The front casters of a 60 kg robot are shorter than the gap under its base plate. This part fills the difference, one at each front corner.
- Base plate: 6 mm thick, underside 123 mm above the floor, with two 9 mm holes 26 mm apart across the travel.
- Caster: top face 98 mm above the floor; plate 60 x 60 x 3 mm with four 6.6 mm holes on a 45 mm square, centred under the midpoint of the two holes above.
- Load: a threshold pushes the wheel back with 300 N at floor level.
- The caster must come off from below without loosening anything above the plate.
- Wet floors; 600 pieces a year.

The gap is 123 - 98 = 25 mm, and the part needs separate fixings above and below. Loose spacers would bend under a push at floor level. A solid block, 60 x 60 x 25 mm, backs the whole caster plate, and it is only a saw cut from aluminium flat bar plus tapping.

From above it has two M8 threads, 16 mm deep; from below, four M6 threads, 11 mm deep. All are blind and stand clear of each other, so the caster's screws come out alone.

The 300 N push acts 123 mm below the plate: 36.9 N m. The block tilts about its edge, 30 mm from the bolt line, so the two M8 bolts share 1,230 N, some 615 N each. That is light work for M8 in 14 mm of thread.

CAD program (OpenSCAD, mm):

```openscad
// Caster riser. The origin is the middle of its underside, 98 above the floor; z is up and x runs across the travel.

$fn = 96;

BOTH = [-1, 1];
PITCH = [[6, 1], [8, 1.25]];
CORE = [[6, 5], [8, 6.8]];
BASE_Z = 123;
CASTER_H = 98;
CASTER_PLATE = 60;
CASTER_HOLES = 45;
RISER_H = BASE_Z - CASTER_H;
RISER_HOLES = 26;
eps = 0.5;

module square_marks(x, y, z = 0) {
    for (a = BOTH, b = BOTH)
        translate([a * x / 2, b * y / 2, z]) children();
}

module pair(x, y = 0, z = 0) {
    for (a = BOTH)
        translate([a * x / 2, a * y / 2, z]) children();
}

// Into the material along -z. Blind threads are drilled three pitches deeper.
module tap(d, depth) {
    past = 3 * lookup(d, PITCH);
    translate([0, 0, -depth])
        cylinder(d = d, h = depth + eps);
    translate([0, 0, -depth - past])
        cylinder(d = lookup(d, CORE), h = past + eps);
}

difference() {
    translate([-CASTER_PLATE / 2, -CASTER_PLATE / 2, 0])
        cube([CASTER_PLATE, CASTER_PLATE, RISER_H]);
    pair(RISER_HOLES, 0, RISER_H)
        tap(8, 16);
    square_marks(CASTER_HOLES, CASTER_HOLES)
        rotate([180, 0, 0]) tap(6, 11);
}
```
